- Displaces air in a pipetting pump: at least 1,000 µL plus some to blow out, in a stroke of 30 mm.
- Datum: the cylinder's mouth; depths run inward, in mm.
- Guide bush: bore 7.05, depth 0 to 3.
- Seal: O-ring with a 1.5 cord, in a groove 9.45 across, depth 4.5 to 6.5.
- Cylinder bore beyond: 7.3, full width to a depth of 39.3.
- The slider that drives it has a flat face, 3.5 outside the mouth when pushed in and 33.5 when drawn back. An M3 screw comes through a wide hole in that face.
- The seal must stay on the piston over the whole stroke.
- The drive can push with 160 N. Moist air; 60 a year.

A diameter of 6.95 sweeps 37.94 mm² x 30 = 1,138 µL. It runs in the 7.05 bush with 0.1 of play and clears the relieved bore by 0.175 all round, so only bush and seal touch it. The O-ring has (9.45 - 6.95) / 2 = 1.25 of room, a squeeze of 17%.

The length has to satisfy both ends of the stroke. Drawn back, the full diameter must still pass the seal: 33.5 + 6.5 = 40. Pushed in, the end must stay short of the bore's floor: 3.5 + 39.3 = 42.8. I take 42, with the last 1.5 tapered to lead it through the ring without cutting it.

Stainless 303 bears the moist air. The piston is turned and then ground, because a turned surface would wear the seal and leak.

An M3 thread 8 deep holds it to the slider; the wide hole there lets the bush centre it.

The part in CadQuery (millimetres):

```python
"""Piston. Its origin is the middle of its end on the slider, 3.5 outside the cylinder's mouth when pushed in; +z runs into the cylinder."""

import cadquery as cq

PISTON_D = 6.95
PISTON_L = 42
PITCH = 0.5
HOLE_D, HOLE_DEPTH = 3, 8  # tapped M3, blind

PISTON_PROFILE = [(0, 0), (PISTON_D - 0.6, 0), (PISTON_D, 0.3), (PISTON_D, PISTON_L - 1.5), (PISTON_D - 1, PISTON_L), (0, PISTON_L)]

piston = (
    cq.Workplane("XZ")
    .polyline([(d / 2, z) for d, z in PISTON_PROFILE])
    .close()
    .revolve(360, (0, 0), (0, 1))
)

tap_drill = cq.Workplane("XY").circle((HOLE_D - PITCH) / 2).extrude(HOLE_DEPTH + 2 * PITCH)
thread = cq.Workplane("XY").circle(HOLE_D / 2).extrude(HOLE_DEPTH)

result = piston.cut(tap_drill).cut(thread)
```
